A rod clamp has two jaws, flat side to flat side, with the rod through both. Springs spread their upper ends, so that each tilts and bites; one holds each way. Heights count from the rod's axis.
- Rod: 19.97 mm, tempered steel, perhaps greased (friction 0.10).
- Housing: bore 35, narrowed to 34 at 16 to 17.5. The feet share a slot 17 wide along the rod, from -21 to -27.05. Above 17.5 only 26.4 mm is free.
- Each jaw holds 2,000 N and must grip by itself once touched by the springs.
- Two springs, 10 mm across and 10.5 long when the jaws are closed, stand between them at 24 and 35.5, with 62 N each.
- A cup closes the tips: 17° a side, 15.6 across at 45.6, its floor at 58.1.
- Leave room for 5° of tilt.
- 10,000 a year, -10 to +80 °C.

The jaw is a lever rocking on its heel, 26 mm below the rod. A gripping land 4.5 mm long locks itself above a friction of 4.5 / (2 x 26) = 0.087, just under the greased rod's 0.10. The 20.05 mm hole meets the rod at 1° of tilt; beyond the land it opens to 21.4 mm.

The heel has a 20 mm radius, so it rolls on the slot's flank. The eye is 33.8 mm across to pass the housing, and its back is cut away for 5° of tilt. Above it a 19 mm neck carries two spring pockets and ends in the 17° cone.

Brass CW617N forges close to this shape and runs well on steel. Flats, hole and heel are milled; tip, eye and foot are turned in pairs, as a forged eye would not keep the 0.1 mm a side that it has in the housing's 34 mm. At 2,000 N the edges bear 11.5 kN, or 112 MPa on the eye's 103 mm². The sides of the hole see far more and may yield, so a load test must decide whether a high-tensile brass is needed.

CAD program (FreeCAD, mm):

```python
"""Jaw."""

import math

import FreeCAD as App
import Part
from FreeCAD import Vector

CARTRIDGE_THREAD = (36, 1)
SLEEVE_BORE = CARTRIDGE_THREAD[0] - CARTRIDGE_THREAD[1]
LEDGE_D = 34
FOOT_SLOT_W = 17
CONE = 17  # half angle of the jaws' tips and of the cup that closes them
JAW_GAP = 0.03
JAW_T = 11
JAW_END, FULCRUM, JAW_TIP = -27, -26, 57.5
FOOT_D, FOOT_TOP, SOLE_D = 20, -20.5, 7  # the sole is small, so that the foot can rock on the floor of its slot
FOOT_T = FOOT_SLOT_W / 2 - 0.05
HEEL_R, HOLLOW_R, HOLLOW_Z = 20, 6, -19.5  # the heel rolls on the slot's flank, and the hollow above it clears the slot's edge
HOLLOW_X = FOOT_T - HEEL_R + math.sqrt((HEEL_R + HOLLOW_R) ** 2 - (HOLLOW_Z - FULCRUM) ** 2)
FOOT_RELIEF = 6  # degrees; the feet rock on each other
BELLY_D, BELLY_Z = LEDGE_D - 0.2, (-15, 12)
NECK_D, NECK_Z, NECK_R = 19, 17, 2.5
CONE_START, NOSE_R = 40, 3
JAW_HOLE, JAW_HOLE_RELIEF, JAW_HOLE_CONE = 20.05, 21.4, 118  # a cone leads the rod in from either side
GRIP_L, GRIP_CHAMFER = 4.5, 0.8
GRIP_X = JAW_GAP + GRIP_CHAMFER + GRIP_L / 2
JAW_ROOM = 5  # degrees that a jaw can lean; 2000 N take 3, and the rest lets the hole wear by 0.2
EYE_ROOM_D, NECK_ROOM_D, ROOM_STEP_Z = SLEEVE_BORE - 0.3, 26, (13, 16.5)  # what it fills of the housing's 35 bore, and of the 26.4 that is free above, as it leans so far
SPRING_POCKET_D, SPRING_POCKET_L, SPRING_POCKETS = 10.5, 5.25, (24, 35.5)
X, Y, Z = Vector(1, 0, 0), Vector(0, 1, 0), Vector(0, 0, 1)


def tan(degrees):
    return math.tan(math.radians(degrees))


def half_section(points, fillets=()):
    """Half of a turned shape from (diameter, z) points; fillets: (number of the point, radius)."""
    corners = [Vector(-d / 2, 0, z) for d, z in points]  # on the -x side, so that the seams are cut away
    ends = [(p, p) for p in corners]
    arcs = {}
    for k, radius in fillets:
        p = corners[k]
        a = (corners[k - 1] - p).normalize()
        b = (corners[(k + 1) % len(corners)] - p).normalize()
        half = a.getAngle(b) / 2
        start, end = p + a * (radius / math.tan(half)), p + b * (radius / math.tan(half))
        middle = p + (a + b).normalize() * (radius / math.sin(half) - radius)
        arcs[k] = Part.Arc(start, middle, end).toShape()
        ends[k] = (start, end)
    edges = []
    for k in range(len(corners)):
        edges.append(Part.LineSegment(ends[k - 1][1], ends[k][0]).toShape())
        if k in arcs:
            edges.append(arcs[k])
    return Part.Face(Part.Wire(edges))


def cone_d(z):
    """The diameter of the closed jaws' tips at z."""
    return NECK_D - 2 * (z - CONE_START) * tan(CONE)


def jaw_room():
    """The room round a jaw that leans by JAW_ROOM, as it lies when the jaw is upright."""
    low, high = JAW_END - 10, JAW_TIP + 10
    room = half_section([(0, low), (EYE_ROOM_D, low), (EYE_ROOM_D, ROOM_STEP_Z[0]), (NECK_ROOM_D, ROOM_STEP_Z[1]), (NECK_ROOM_D, high), (0, high)], fillets=[(3, NECK_R)]).revolve(Vector(), Z, 360)
    return room.rotated(Vector(GRIP_X, 0, FULCRUM), Y, -JAW_ROOM)


# The jaws are forged singly and turned in pairs.
below, step = JAW_END - 1, (JAW_HOLE_RELIEF - JAW_HOLE) / 2 / tan(JAW_HOLE_CONE / 2)
jaw = half_section([
    (0, JAW_END), (SOLE_D, JAW_END), (FOOT_D, JAW_END + 1), (FOOT_D, FOOT_TOP), (BELLY_D, BELLY_Z[0]), (BELLY_D, BELLY_Z[1]),
    (NECK_D, NECK_Z), (NECK_D, CONE_START), (cone_d(JAW_TIP), JAW_TIP), (0, JAW_TIP)], fillets=[(6, NECK_R), (8, NOSE_R)]).revolve(Vector(), Z, 360)
jaw = jaw.common(jaw_room())


def side_point(x, z):
    return Vector(x, -BELLY_D, z)


# the two flat sides, the rocking edge, the heel and its hollow
heel_end = math.asin((HOLLOW_Z - FULCRUM) / (HEEL_R + HOLLOW_R))
heel_0, heel_1 = [
    side_point(FOOT_T - HEEL_R + HEEL_R * math.cos(a), FULCRUM + HEEL_R * math.sin(a))
    for a in (math.radians(-6), heel_end)]
hollow_1 = side_point(JAW_T, HOLLOW_Z + math.sqrt(HOLLOW_R ** 2 - (HOLLOW_X - JAW_T) ** 2))
heel = Part.Arc(heel_0, side_point(FOOT_T, FULCRUM), heel_1).toShape()
hollow = Part.Arc(heel_1, side_point(HOLLOW_X - HOLLOW_R, HOLLOW_Z), hollow_1).toShape()
flats = Part.makePolygon([
    hollow_1, side_point(JAW_T, JAW_TIP + 1), side_point(JAW_GAP, JAW_TIP + 1), side_point(JAW_GAP, FULCRUM),
    side_point(JAW_GAP + (FULCRUM - below) * tan(FOOT_RELIEF), below), heel_0])
sides = Part.Face(Part.Wire([heel, hollow] + flats.Edges))
jaw = jaw.common(sides.extrude(Y * (2 * BELLY_D)))

relief_x = GRIP_X + GRIP_L / 2 + step
jaw = jaw.cut(Part.makeCylinder(JAW_HOLE / 2, JAW_T, Vector(JAW_GAP, 0, 0), X))
jaw = jaw.cut(Part.makeCone(JAW_HOLE / 2 + GRIP_CHAMFER * tan(30), JAW_HOLE / 2, GRIP_CHAMFER, Vector(JAW_GAP, 0, 0), X))
jaw = jaw.cut(Part.makeCone(JAW_HOLE / 2, JAW_HOLE_RELIEF / 2, step, Vector(relief_x - step, 0, 0), X))
jaw = jaw.cut(Part.makeCylinder(JAW_HOLE_RELIEF / 2, JAW_T, Vector(relief_x, 0, 0), X))
for z in SPRING_POCKETS:
    jaw = jaw.cut(Part.makeCylinder(SPRING_POCKET_D / 2, SPRING_POCKET_L, Vector(0, 0, z), X))

result = jaw.removeSplitter()
Part.show(result)
```
